The power switch of our toy quadcopter sits on a circuit board deep inside, and the owner presses it from underneath. This part carries the push. Heights are from the floor the craft stands on.

- The switch's plunger points down, its tip at 24.7 mm. It needs 1.6 N and moves 0.25 mm.
- Below it, on the same axis, is a round guide in the belly cover: 3.7 mm bore at its top, height 23.6, widening to 3.9 at its lower end, height 11.
- Beside the button the battery pack's flat underside lies at 7.9. A fingertip must find the button next to it.
- Two metal walls stand 7 mm apart, one on either side of the guide, from height 13.7 to 23.7.

The part goes in from above before the board is fitted, and must not fall out or press the switch by its own weight, whichever way up the craft lies. 100,000 a year.

A plain stepped pin does the whole job, injection moulded in ABS. The stem is 3.4 mm across at the top and tapers to 3.1 mm at the finger end, the mould's draft, so it runs freely in the guide.

A flange 4.8 mm across and 0.7 mm thick rests on the guide's top. It keeps the button from falling out and fits between the metal walls. Its upper face lies at 24.3 mm, 0.4 mm short of the plunger, so small errors in height do not hold the switch down. Full travel is 0.65 mm.

The lower end is at 7.7 mm, 0.2 mm proud of the pack, enough to feel but hard to press by accident; its edge is rounded 0.5 mm. The piece weighs about 0.15 g, some 1.5 mN against the switch's 1.6 N, so it needs no spring of its own.

The part in build123d (millimetres):

```python
"""Power button."""

import math
from build123d import *

DRAFT, DUCT_DRAFT = 0.55, 0.9  # degrees; the first is the stem's draft, the second is not used here
SHUT_DRAFT = 3.2  # not used here
PACK_LOW = 7.9
PACK_TOP = 22.3
PACK_OVERTRAVEL = 0.3
COVER_T = 1
BAY_TOP = PACK_TOP + PACK_OVERTRAVEL + COVER_T
BUTTON_D = 3.4
BUTTON_LOW = PACK_LOW - 0.2
BUTTON_GAP = 0.4
BOARD_Z = 26.6
SWITCH = (2.8, 4.2, 1.4, 1.9)  # length, width, case, over the plunger
TAN, DUCT_TAN, SHUT_TAN = (math.tan(math.radians(a)) for a in (DRAFT, DUCT_DRAFT, SHUT_DRAFT))

top = BOARD_Z - SWITCH[3] - BUTTON_GAP
with BuildPart() as button:
    with BuildSketch(Plane.XZ) as section:
        Polygon((0, BUTTON_LOW), (BUTTON_D / 2 - (BAY_TOP - BUTTON_LOW) * TAN, BUTTON_LOW), (BUTTON_D / 2, BAY_TOP), (BUTTON_D / 2 + 0.7, BAY_TOP), (BUTTON_D / 2 + 0.7, top), (0, top), align=None)
        fillet(section.vertices().group_by(Axis.Y)[0].sort_by(Axis.X)[-1], 0.5)
    revolve(axis=Axis.Z)

result = button.part
```
